Closes the rear of a servo motor, supports the shaft's floating bearing and carries the encoder. Datum: the housing's rear face, z rearward, x and y from the shaft axis.

- Housing: bore 122, 140 mm square, M6 threads 15 deep at (±60.5, ±37), 2 mm O-ring at the bore's mouth. Its corners are cut away beyond ±46 mm for a key; keep them free.
- Bearing 25 × 52 × 15 at z = -9 to 6; it must slide as the shaft warms.
- Wave spring behind it, 51 mm across, 3 mm high when fitted, pushing 135 N.
- Shaft tail, 20 mm across, passes through.
- Encoder housing seats at z = 18: bore 80, 3.5 deep, 1.5 mm O-ring at its mouth; four M4 screws on a 103 mm circle from 32°, reaching 9 mm in.
- Encoder arm: two M3 screws at x = ±32 on a face at z = 20.5, reaching 5.2 mm in.
- Winding leads need the space ahead of z = -15.
- 350 N radial; IP65; 3,000 a year.

The bearing seat, the housing fit and the encoder's seat lie on both sides of one wall, so I cast the wall in A356 in a gravity die and turn both sides.

A ring 121.96 mm across centres the shield in the housing. The bearing seat is 52.02 mm, a sliding fit, in a hub with a 6 mm wall braced by eight ribs. The seat's floor at z = 9 gives the spring its 3 mm. On the rear a platform 79.96 mm across and 2.5 mm high centres the encoder housing and carries the two M3 threads.

The M4 holes, with their drilled run-out, go down to about z = 5.7, deeper than the inner face at z = 8. A rib runs under each, but at about 5.6 mm wide it would leave only some 1 mm of cast wall beside the hole, where a pore could open a leak path, so a 12 mm boss stands under each, down to z = 2. The plate under the M6 heads is 7 mm thick, with 13 mm scallops in the round boss for heads and key.

CAD program (CadQuery, mm):

```python
"""Rear shield."""

from math import cos, radians, sin, tan
import cadquery as cq

FRAME = 140
LEAD_IN = 0.5
PILOT_PLAY = 0.04
CLEARANCE = {2.5: 2.9, 3: 3.4, 4: 4.5, 6: 6.6}
PITCH = {2.5: 0.45, 3: 0.5, 4: 0.7, 6: 1, 10: 1.5}
GRAVITY_STOCK, GRAVITY_DRAFT = 1, 2
FLANGE_T = 16
FLANGE_DRAFT = 1
RING_BORE, RING_H = 110, 6  # the ring that centres the shield in the housing
RIB_T = 5
REAR_RIBS = 8
TIE_X, TIE_Y, TIE_SCREW = 60.5, 37, (6, 20)
HOUSING_L, SHOULDER, CORNER_R = 298, 46, 12
BORE = 122
HOUSING_END = FLANGE_T + HOUSING_L
PLATE_T, BOSS_D, BOSS_H, STEP_D, STEP_H, SCALLOP_D = 7, 139, 15, 114, 18, 13
PLATFORM_D, PLATFORM_H, WELL_D, WELL_FLOOR = 80, 2.5, 44, 15
REAR_HUB_D, REAR_HUB_END, REAR_FLOOR, TAIL_HOLE = 64, -12, 8, 26
CAN_CIRCLE = 103
CAN_TURN = 32
CAN_EAR_D = 10
CAN_SCREW = (4, 16)
CAN_TAP = 10.5
REAR_BEARING = (25, 52, 15)
REAR_BEARING_AT = 305
SPRING_FITTED = 3
REAR_BEARING_END = REAR_BEARING_AT + REAR_BEARING[2]
ARM_SCREW = (3, 6)
ARM_FOOT = 32
ARM_TAP = 6.5


def polar(radius, angle):
    return radius * cos(radians(angle)), radius * sin(radians(angle))


def bolt_circle(diameter, count, first=0):
    return [polar(diameter / 2, first + k * 360 / count) for k in range(count)]


def four_corners(x, y):
    return [(x, y), (-x, y), (-x, -y), (x, -y)]


def lean(height, angle):
    """What a face gives way over that height at that draft."""
    return height * tan(radians(angle))


def drill_depth(size, tapped):
    """Depth of the full diameter under a blind thread."""
    return tapped + 1.75 * PITCH[size]


TIE_POINTS = four_corners(TIE_X, TIE_Y)
CAN_POINTS = bolt_circle(CAN_CIRCLE, 4, CAN_TURN)
ARM_FOOT_POINTS = [(ARM_FOOT, 0), (-ARM_FOOT, 0)]
RING_R = (BORE - PILOT_PLAY) / 2
OUTSIDE = FRAME  # a radius beyond every corner
SPRING_FLOOR = REAR_BEARING_END + SPRING_FITTED - HOUSING_END
REAR_RING = [(RING_R - LEAD_IN, -RING_H), (RING_R, LEAD_IN - RING_H), (RING_R, 0)]
REAR_SEAT_R = REAR_BEARING[1] / 2 + 0.01  # G6: the outer ring slides as the shaft warms
REAR_SEAT = [(REAR_SEAT_R + LEAD_IN, REAR_HUB_END), (REAR_SEAT_R, REAR_HUB_END + LEAD_IN), (REAR_SEAT_R, SPRING_FLOOR), (TAIL_HOLE / 2, SPRING_FLOOR)]
WELL = [(WELL_D / 2 + LEAD_IN, STEP_H + PLATFORM_H), (WELL_D / 2, STEP_H + PLATFORM_H - LEAD_IN), (WELL_D / 2, WELL_FLOOR), (TAIL_HOLE / 2, WELL_FLOOR)]
PLATFORM_R = (PLATFORM_D - PILOT_PLAY) / 2
PLATFORM = [(PLATFORM_R - LEAD_IN, STEP_H + PLATFORM_H), (PLATFORM_R, STEP_H + PLATFORM_H - LEAD_IN), (PLATFORM_R, STEP_H)]


def turned(points, round_at=(), radius=0):
    """A piece turned about Z from its half section, with the corners numbered in round_at rounded."""
    face = cq.Sketch().polygon([*points, points[0]])
    for k in round_at:
        face.reset().vertices(cq.selectors.NearestToPointSelector((*points[k], 0))).fillet(radius)
    return cq.Workplane("XZ").placeSketch(face.reset()).revolve(360, (0, 0, 0), (0, 1, 0))


def tapped_hole(size, tapped, tip=140):
    """A blind thread that goes down from z = 0, with its drilled run-out."""
    drill_r, depth = (size - PITCH[size]) / 2, drill_depth(size, tapped)
    return turned([
        (0, 0), (size / 2, 0), (size / 2, -tapped), (drill_r, -tapped),
        (drill_r, -depth), (0, -depth - lean(drill_r, 90 - tip / 2))])


def frame_outline():
    """The square with its four recessed corners, which let a key reach the mounting bolts."""
    inner = SHOULDER + 1
    return (
        cq.Sketch()
        .rect(FRAME, FRAME)
        .push(four_corners(SHOULDER + FRAME / 2, SHOULDER + FRAME / 2))
        .rect(FRAME, FRAME, mode="s")
        .reset()
        .vertices(cq.selectors.BoxSelector((-inner, -inner, -1), (inner, inner, 1)))
        .fillet(CORNER_R)
        .reset()
        .vertices(">X or <X or >Y or <Y")
        .fillet(1.5)
        .reset()
    )


def rib(inner, outer, root, tip):
    """A drafted radial rib along X, from its root down to its tip in z."""
    foot = RIB_T / 2 + lean(root - tip, GRAVITY_DRAFT)
    return (
        cq.Workplane("YZ", origin=(inner, 0, 0))
        .polyline([(-foot, root), (foot, root), (RIB_T / 2, tip), (-RIB_T / 2, tip)])
        .close()
        .extrude(outer - inner)
        .edges("|X and <Z")
        .fillet(1.5)
    )


def rear_shield_casting():
    s, top = GRAVITY_STOCK, STEP_H + PLATFORM_H + GRAVITY_STOCK
    ring_end, hub_end, seat = -RING_H - s, REAR_HUB_END - s, REAR_SEAT_R - s
    casting = turned([
        (0, top), (PLATFORM_R + s, top), (PLATFORM_R + s + 0.2, STEP_H + s),
        (STEP_D / 2 - 1, STEP_H + s), (STEP_D / 2, BOSS_H + 0.5), (BOSS_D / 2 - 0.3, BOSS_H), (BOSS_D / 2, PLATE_T - 1), (RING_R + s + 0.3, -s), (RING_R + s, ring_end),
        (RING_BORE / 2, ring_end), (RING_BORE / 2 - lean(REAR_FLOOR - ring_end, GRAVITY_DRAFT), REAR_FLOOR),
        (REAR_HUB_D / 2 + lean(REAR_FLOOR - hub_end, GRAVITY_DRAFT), REAR_FLOOR), (REAR_HUB_D / 2, hub_end), (seat, hub_end),
        (seat - lean(SPRING_FLOOR - hub_end, GRAVITY_DRAFT), SPRING_FLOOR - s), (0, SPRING_FLOOR - s)],
        round_at=(4, 5, 10, 11, 14), radius=2)

    scallops = (
        cq.Workplane("XY", origin=(0, 0, PLATE_T - 1))
        .pushPoints(TIE_POINTS)
        .circle(SCALLOP_D / 2)
        .extrude(STEP_H, taper=-GRAVITY_DRAFT)
    )
    casting = casting.cut(scallops)

    flange = (
        cq.Workplane("XY", origin=(0, 0, -s))
        .placeSketch(frame_outline())
        .extrude(PLATE_T + s, taper=FLANGE_DRAFT)
        .cut(cq.Workplane("XY").circle(RING_R - 2).extrude(FRAME / 2, both=True))
    )
    casting = casting.union(flange)

    one = rib(REAR_HUB_D / 2 - 1, RING_BORE / 2 + 1, REAR_FLOOR + 1, -2)
    for k in range(REAR_RIBS):
        casting = casting.union(one.rotate((0, 0, 0), (0, 0, 1), CAN_TURN + k * 360 / REAR_RIBS))

    ear_h = REAR_FLOOR - 1
    ears = (
        cq.Workplane("XY", origin=(0, 0, REAR_FLOOR + 1 - ear_h))
        .pushPoints(CAN_POINTS)
        .circle(CAN_EAR_D / 2 + 1 - lean(ear_h, GRAVITY_DRAFT))
        .extrude(ear_h, taper=-GRAVITY_DRAFT)
    )
    return casting.union(ears)


front, back = 2 * REAR_HUB_END, 2 * STEP_H
shield = (
    rear_shield_casting()
    .cut(turned([(RING_BORE / 2 - 1, front), (RING_BORE / 2 - 1, -RING_H), *REAR_RING, (OUTSIDE, 0), (OUTSIDE, front)]))
    .cut(turned([(0, front), (REAR_HUB_D / 2 + 1, front), (REAR_HUB_D / 2 + 1, REAR_HUB_END), *REAR_SEAT, *WELL[::-1],
                 *PLATFORM, (OUTSIDE, STEP_H), (OUTSIDE, back), (0, back)]))
    .cut(
        cq.Workplane("XY", origin=(0, 0, front))
        .pushPoints(TIE_POINTS)
        .circle(CLEARANCE[TIE_SCREW[0]] / 2)
        .extrude(back - front)
    )
)
for x, y in CAN_POINTS:
    shield = shield.cut(tapped_hole(CAN_SCREW[0], CAN_TAP).translate((x, y, STEP_H)))
for x, y in ARM_FOOT_POINTS:
    shield = shield.cut(tapped_hole(ARM_SCREW[0], ARM_TAP).translate((x, y, STEP_H + PLATFORM_H)))

result = shield
```
